- Shuts an oil-filled gear case on a robot's elbow and carries one end of a pinion shaft.
- Datum: case face x = 0, outward negative; (y, z) from the main wheel's axis. A 0.3 gasket lies between.
- Case outline: a belt round circles of radius 166 at (0, 0), 106 at (156.9, 51) and 74 at (207.6, −44.4).
- Eleven M6: six at radius 158, every 36° from 90°; two at radius 98 round the second centre, at 10° and 75°; two at radius 66 round the third, at −15° and −75°; one at (118, −136).
- 8 mm dowels at (−158, 0) and (229.8, 116.6).
- Bearing sleeve, 50 across, at (157, 50.7), ending at x −15.5 with its shim. Its 16 stem, 23 long, is turned and clamped from outside. Radial load 11 kN at peak.
- An 80 tube turns through the middle; seal 80 × 100 × 12.
- G1/4 plug at (40, −110), M8 cable clamp at (225, 0).
- 200 a year.

The cover is a bearing bracket as much as a lid, so its place matters more than its strength. I cast it in A356, face down, and mill both sides. Two reamed holes, 0.03 over the dowels, put the sleeve's seat where the gears need it.

The plate is about 10 thick and gains bosses only where depth is needed. The sleeve's seat is 15.2 deep; 11 kN on 50 × 15 is about 15 MPa, which the alloy bears. Behind it a wall of 10 is left for the stem, so that 12.5 of the stem stand outside for a thin nut and spanner flats. The nut has its own milled seat.

The middle boss takes the shaft seal in a 100 bore, 13 deep, and opens to 86 round the turning tube. Smaller bosses give depth to the oil plug and the clamp's thread. The screw heads sit on spot faces, because the cast skin isn't flat enough for them. The brief's eleven screws alone would leave two of them 183 apart along the top edge, where the rest are at most 131, and a plate this thin wouldn't press hard jointing midway, so oil could seep out there. A twelfth M6 at (91, 152) halves that gap. I ask the case's designer for its tapped hole, 12 deep, and for an 8 hole in the gasket.

CAD program (build123d, mm):

```python
"""Axis 4 cover. Here the case face is at x = -173, outward is -x, and the main wheel's axis is at y = 0, z = 200."""

import math
from functools import cache
from typing import NamedTuple
from build123d import *

SHOULDER = (320, 780)  # axis 2: out, up
LOWER_ARM, ELBOW_OFFSET, UPPER_ARM, FLANGE = 1280, 200, 1592.5, 200
POSE_1, POSE_2, POSE_3, HEAD_HEADING, HEAD_LEAN = -33, -7, 35, -98, 1.5
PITCH = {3: 0.5, 4: 0.7, 5: 0.8, 6: 1, 8: 1.25, 10: 1.5, 12: 1.75, 16: 2, 20: 2.5, 24: 3, 25: 1.5, 13.157: 1.337, 20.955: 1.814, 33.249: 2.309, 36: 2, 40: 1.5, 47.803: 2.309}
G_QUARTER = 13.157
CLEARANCE = {3: 3.4, 4: 4.5, 5: 5.5, 6: 6.6, 8: 9, 10: 11, 12: 13.5, 16: 17.5, 20: 22, 24: 28}
HEAD_D = {3: 5.5, 4: 7, 5: 8.5, 6: 10, 8: 13, 10: 16, 12: 18, 16: 24, 20: 30}  # ISO 4762
STOCK = 3
LEAD_IN = 0.8
SNUG = 0.03
JOINTING = 0.3  # hard, oil-proof fibre under the gear covers, which keeps the setting of their bearings
WHITE = "#e4e4de paint"
TUNNEL_ROOF = 238
DECK_TOP = 500
CRADLE_OUTSIDE = -320
ARM_RAILS = (-98, -22)
RAIL_HOLES = (930, 960, 985, 1085)
GEAR_FACE_4 = -173
GEAR_FLOOR_4 = -110
GEAR_CASE_R = 166
IDLER_ANGLE_4 = 18
DRIVE_ANGLE_4 = -62
SHAFT_FLANGE = 500
EXTENDER = 410


class Train(NamedTuple):
    """A pinion shaft with its intermediate gear, and the wheel that it drives."""
    pinion_teeth: int
    wheel_teeth: int
    wheel_width: int
    idler_teeth: int
    idler_width: int
    idler_bore: int

    @property
    def pinion_to(self):
        return PINION_FROM + self.wheel_width + 4

    @property
    def length(self):
        return self.pinion_to + self.idler_width + PINION_FROM


TRAIN_4 = Train(14, 96, 34, 84, 16, 35)
MODULE = 3
FIRST_MODULE = 2
DRIVE_TEETH = 24
PINION_FROM = 17
SHIM = 0.5
SLEEVE_D = 50
ECCENTRIC = 0.3
SLEEVE_BOTTOM = 5
STEM_WALL = 10
STEM_D = 16
HEAD_SHIFT = 70
ADAPTER = 25
SPINE = 19.05
SHEET = 1.9


def sign(side):
    return -1 if side[0] == "-" else 1


def spot(side, level, at=(0, 0)):
    u, v = at[:2]
    return Vector(*{"X": (level, u, v), "Y": (u, level, v), "Z": (u, v, level)}[side[-1]])


def way(side):
    return spot(side, sign(side))


def seat(side, level, at=(0, 0)):
    return Location(Plane(spot(side, level, at), x_dir=spot(side, 0, (1, 0)), z_dir=way(side)))


def polar(radius, angle, centre=(0, 0)):
    return (centre[0] + radius * math.cos(math.radians(angle)), centre[1] + radius * math.sin(math.radians(angle)))


def radius_of(corner):
    return corner[2] if len(corner) > 2 else 0


def rounded(points, radii):
    """A closed wire through corners, each with its radius."""
    corners, edges = [], []
    for before, p, after, r in zip(points[-1:] + points, points, points[1:] + points, radii):
        a, b = (before - p).normalized(), (after - p).normalized()
        half = math.acos(max(-1, a.dot(b))) / 2
        corners.append((p + a * (r / math.tan(half)), p + (a + b).normalized() * (r / math.sin(half) - r), p + b * (r / math.tan(half))) if r else (p,))
    for corner, following in zip(corners, corners[1:] + corners):
        if len(corner) == 3:
            edges.append(Edge.make_three_point_arc(*corner))
        if (following[0] - corner[-1]).length > 1e-6:
            edges.append(Edge.make_line(corner[-1], following[0]))
    return Wire(edges)


def sketch(outline, axis, level):
    return rounded([spot(axis, level, p) for p in outline], [radius_of(p) for p in outline])


def inset(outline, by):
    """The outline moved inward; its radii follow."""
    points, moved = [complex(*p[:2]) for p in outline], []
    turn = math.copysign(1, sum((a.conjugate() * b).imag for a, b in zip(points, points[1:] + points)))
    for before, p, after, corner in zip(points[-1:] + points, points, points[1:] + points, outline):
        a, b, r = (p - before) / abs(p - before), (after - p) / abs(after - p), radius_of(corner)
        q = p + 1j * turn * by * (a + b) / (1 + (b / a).real)
        moved.append((q.real, q.imag, r and max(r - by * math.copysign(1, turn * (b / a).imag), 2)))
    return moved


def round_circles(circles):
    """The outline of a belt round circles (u, v, radius), given anticlockwise."""
    normals, outline = [], []
    for (u, v, r), (u2, v2, r2) in zip(circles, circles[1:] + circles):
        normals.append(math.degrees(math.atan2(v2 - v, u2 - u) - math.acos((r - r2) / math.hypot(u2 - u, v2 - v))))
    for (u, v, r), start, end in zip(circles, normals[-1:] + normals, normals):
        quarter = (end - start) % 360 / 4
        outline += [(*polar(r / math.cos(math.radians(quarter)), start + k * quarter, (u, v)), r) for k in (1, 3)]
    return outline


def prism(outline, axis, start, end):
    return Solid.extrude(Face(sketch(outline, axis, start)), spot(axis, end - start))


def slab(outline, axis, start, end, edge=0, draft=1.5):
    """A drafted block: full size at start, with a rounded edge at its end."""
    height, slope, sense = abs(end - start), math.tan(math.radians(draft)), math.copysign(1, end - start)
    steps = [(0, 0), (height, height * slope)]
    if edge:
        steps[1:] = [(height - edge + edge * math.sin(a), (height - edge) * slope + edge * (1 - math.cos(a))) for a in map(math.radians, (0, 22.5, 45, 67.5, 90))]
    return Solid.make_loft([sketch(inset(outline, by), axis, start + sense * up) for up, by in steps], ruled=True)


def turned(profile, axis="Z", centre=(0, 0)):
    """A body of revolution from (radius, level) corners."""
    wire = rounded([spot(axis, p[1], polar(p[0], 37, centre)) for p in profile], [radius_of(p) for p in profile])
    return Solid.revolve(Face(wire), 360, Axis(spot(axis, 0, centre), spot(axis, 1)))


def boss(d, axis, start, end, centre=(0, 0), draft=10):
    """A cast boss, d across at its end."""
    return turned([(0, start), (d / 2 + abs(end - start) * math.tan(math.radians(draft)), start), (d / 2, end, 2), (0, end)], axis, centre)


def remove(*solids):
    add(list(solids), mode=Mode.SUBTRACT)


class Cut(NamedTuple):
    """face, bore, fit (a bore with a lead-in), back (a spot face behind a hole), spigot, drill, ream, tap: round, at spots. skim, pocket: spots is an outline."""
    kind: str
    side: str
    top: float
    floor: float
    d: float = 0
    spots: list = [(0, 0)]
    inner: float = 0  # the diameter that is free already, or that a spigot keeps

    def solids(self):
        if self.kind in ("skim", "pocket"):
            return [prism(self.spots, self.side, self.floor, self.top)]
        r, up = self.d / 2, sign(self.side)
        profile = [(0, self.top), (r, self.top), (r, self.floor), (0, self.floor)]
        if self.kind == "spigot":
            kept = self.inner / 2
            profile = [(kept - LEAD_IN, self.top), (r, self.top), (r, self.floor), (kept, self.floor), (kept, self.top - up * LEAD_IN)]
        if self.kind == "fit":
            profile[1:2] = [(r + LEAD_IN, self.top), (r, self.top - up * LEAD_IN)]
        if self.kind in ("drill", "ream", "tap"):
            d, shoulder, tip = self.pilot()
            profile[3:] = [(0, tip)] if self.kind == "drill" else [(d / 2, self.floor), (d / 2, shoulder), (0, tip)]
        return [turned(profile, self.side, at) for at in self.spots]

    def pilot(self):
        """The drill: its size, and the levels of its shoulder and of its 140 degree point."""
        less, further = {"drill": (0, 0), "ream": (0.2, 0.5), "tap": (PITCH.get(self.d), 1.6 * PITCH.get(self.d, 0))}[self.kind]
        d = round(self.d - less + 0.01, 1) if self.d - less < 13 else round(2 * (self.d - less)) / 2
        shoulder = self.floor - sign(self.side) * further
        return d, shoulder, shoulder - sign(self.side) * (d / 2 * math.tan(math.radians(20)) if d <= 25 else 0)


class Bolts(NamedTuple):
    """A set of cap screws: the heads bear at one level, and the thread begins at another."""
    size: int
    length: int
    side: str
    head: float
    face: float
    spots: list

    def holes(self, top=None, end=None):
        """Clearance holes, with counterbores or spot faces down from top."""
        through = Cut("drill", self.side, self.head, (self.face if end is None else end) - sign(self.side), CLEARANCE[self.size], self.spots)
        return [through] if top is None else [Cut("bore", self.side, top, self.head, HEAD_D[self.size] + (2 if self.size > 6 else 1), self.spots), through]

    def tapped(self, to=None):
        return [Cut("tap", self.side, self.face, self.head - sign(self.side) * (self.length + 2 * PITCH[self.size]) if to is None else to, self.size, self.spots)]


def machine(cuts):
    if cuts:
        remove(*[solid for cut in cuts for solid in cut.solids()])


def point(frame, *p):
    return (frame * Pos(*p)).position


def heading(frame, *v):
    return point(frame, *v) - frame.position


def wrist_angles(housing, lean=0):
    """Axes 4 to 6 with the head upright and on its heading."""
    head = housing.inverse() * Rot(0, 0, HEAD_HEADING) * Rot(lean, 0, 0)
    aim = heading(head, 1, 0, 0)
    roll, bend = math.degrees(math.atan2(-aim.Y, aim.Z)), -math.degrees(math.acos(aim.X))
    up = heading((Rot(roll, 0, 0) * Rot(0, bend, 0)).inverse() * head, 0, 0, 1)
    return roll, bend, math.degrees(math.atan2(-up.Y, up.Z))


AXIS_4 = (0, ELBOW_OFFSET)
ON_BASE = Location()
ON_FRAME = Rot(0, 0, POSE_1)
ON_SHOULDER = ON_FRAME * Pos(spot("Y", 0, SHOULDER))
ON_ARM = ON_SHOULDER * Rot(0, POSE_2, 0)
ON_ELBOW = ON_ARM * Pos(0, 0, LOWER_ARM)
ON_HOUSING = ON_ELBOW * Rot(0, POSE_3, 0)
POSE_4, POSE_5, POSE_6 = wrist_angles(ON_HOUSING, HEAD_LEAN)
ON_TUBE = ON_HOUSING * Pos(0, 0, ELBOW_OFFSET) * Rot(POSE_4, 0, 0)
ON_FORK = ON_TUBE * Pos(UPPER_ARM, 0, 0)
ON_TILT = ON_FORK * Rot(0, POSE_5, 0)
ON_DISC = ON_TILT * Rot(POSE_6, 0, 0)
ON_HEAD = ON_DISC * Pos(FLANGE, HEAD_SHIFT, 0)
ON_COLLARS = [ON_TUBE * Pos(SHAFT_FLANGE + k * EXTENDER, 0, 0) for k in range(3)]


def centres(train):
    """Of the last mesh, and of the first."""
    return MODULE * (train.pinion_teeth + train.wheel_teeth) / 2, FIRST_MODULE * (DRIVE_TEETH + train.idler_teeth) / 2


IDLER_4 = polar(centres(TRAIN_4)[0], IDLER_ANGLE_4, AXIS_4)
DRIVE_4 = polar(centres(TRAIN_4)[1], DRIVE_ANGLE_4, IDLER_4)
SLEEVE_4 = polar(ECCENTRIC, IDLER_ANGLE_4 - 90, IDLER_4)
GEAR_CASE_4 = round_circles([(*AXIS_4, GEAR_CASE_R), (*DRIVE_4, 74), (*IDLER_4, 106)])
BACK_WALL = ADAPTER + SPINE + SHEET
COVER_4_BOLTS = Bolts(6, 20, "-X", GEAR_FACE_4 - 10, GEAR_FACE_4, [polar(GEAR_CASE_R - 8, a, AXIS_4) for a in range(90, 271, 36)] + [polar(98, a, IDLER_4) for a in (10, 75)] + [polar(66, a, DRIVE_4) for a in (-15, -75)] + [(118, 64), (91, 352)])  # the last one halves the gap along the top edge
COVER_4_DOWELS = [polar(GEAR_CASE_R - 8, 180, AXIS_4), polar(98, 42, IDLER_4)]


def port(side, top, level, floor, at, thread=G_QUARTER, face=22):
    """A tapped hole in a spot face."""
    return [Cut("bore", side, top, level, face, [at]), Cut("tap", side, level, floor, thread, [at])]


def sleeve_seat(side, top, bearing_end, at):
    """For an eccentric sleeve, and for its stem through the wall."""
    floor = bearing_end - sign(side) * SLEEVE_BOTTOM
    return [Cut("fit", side, top, floor, SLEEVE_D, [at]), Cut("fit", side, floor, floor - sign(side) * (STEM_WALL + 4), STEM_D + 0.1, [at])]


def nut_seat(side, level, at):
    return Cut("bore", side, level + sign(side) * 5, level, 34, [at])


class Clamp(NamedTuple):
    body: str
    frame: Location
    side: str
    level: float
    at: tuple
    bore: int
    height: int
    turn: float
    width: int = 28
    finish: str = "zinc steel"

    def place(self):
        return self.frame * seat(self.side, self.level, self.at) * Rot(0, 0, self.turn)

    def cuts(self, rise=8, depth=14):
        return port(self.side, self.level + sign(self.side) * rise, self.level, self.level - sign(self.side) * depth, self.at, 8, 18)


CLAMPS = {
    "base": Clamp("base", ON_BASE, "-Z", TUNNEL_ROOF + 2, (-285, 0), 38, 120, 0),
    "deck": Clamp("frame", ON_FRAME, "+Z", DECK_TOP, (150, -72), 38, 62, -10),
    "cheek": Clamp("frame", ON_FRAME, "+Z", DECK_TOP, (100, 155), 29, 37, 90),
    "arm foot": Clamp("lower arm", ON_ARM, "+Y", -215, (80, 300), 29, 110, 90),
    "scoop": Clamp("lower arm", ON_ARM, "-Y", -262, (-55, 1150), 29, 55, 90),
    "elbow": Clamp("arm housing", ON_HOUSING, "+Z", 326, (100, -30), 29, 26, 90, 110, WHITE),
    "tail": Clamp("arm housing", ON_HOUSING, "-X", GEAR_FACE_4 - 22, (225, 200), 20, 45, -45),
    "tube": Clamp("upper arm", ON_COLLARS[0], "+Y", -80, (200, 0), 20, 52, 0),
    "head": Clamp("head", ON_HEAD, "+X", BACK_WALL, (-110, 255), 10, 50, 90),
    "cradle": Clamp("frame", ON_FRAME, "-Y", CRADLE_OUTSIDE + 2, (385, 640), 31, 110, 110),
    "arm side": Clamp("lower arm", ON_ARM, "-Y", -396, (ARM_RAILS[0], RAIL_HOLES[-1]), 31, 30, 55),
}
OIL_4 = (40, 90)
TO_NUT = SLEEVE_BOTTOM + STEM_WALL  # from the outer face of a pinion's bearing
COVER_4_FACE = GEAR_FACE_4 - JOINTING
COVER_4_SEAT = GEAR_FLOOR_4 + 15 - TRAIN_4.length
COVER_4_NUT = COVER_4_SEAT - SHIM - TO_NUT
COVER_4_CUTS = [
    Cut("skim", "+X", COVER_4_FACE + 5, COVER_4_FACE, spots=inset(GEAR_CASE_4, -3)), *sleeve_seat("+X", COVER_4_FACE, COVER_4_SEAT - SHIM, SLEEVE_4),
    Cut("fit", "+X", COVER_4_FACE, COVER_4_FACE - 13, 100, [AXIS_4]), Cut("bore", "+X", COVER_4_FACE - 13, -194, 86, [AXIS_4]),
    Cut("drill", "+X", COVER_4_FACE, GEAR_FACE_4 - 12, CLEARANCE[6], COVER_4_BOLTS.spots), Cut("tap", "+X", COVER_4_FACE, -192, G_QUARTER, [OIL_4]),
    Cut("ream", "+X", COVER_4_FACE, COVER_4_FACE - 6, 8 + SNUG, COVER_4_DOWELS), COVER_4_BOLTS.holes(GEAR_FACE_4 - 13)[0], Cut("bore", "-X", -190, -187, 22, [OIL_4]), *CLAMPS["tail"].cuts(3),
    nut_seat("-X", COVER_4_NUT, SLEEVE_4)]


@cache
def cover_4_casting():
    with BuildPart() as casting:
        add(slab(GEAR_CASE_4, "X", COVER_4_FACE + STOCK, GEAR_FACE_4 - 11, 3))
        for d, top, at in ((120, -193, AXIS_4), (60, COVER_4_NUT - 2, IDLER_4), (28, -189, OIL_4), (24, -197, CLAMPS["tail"].at)):
            add(boss(d, "X", -180, top, at, 20))
    return casting.part


with BuildPart() as cover:
    add(cover_4_casting())
    machine(COVER_4_CUTS)

result = cover.part
```
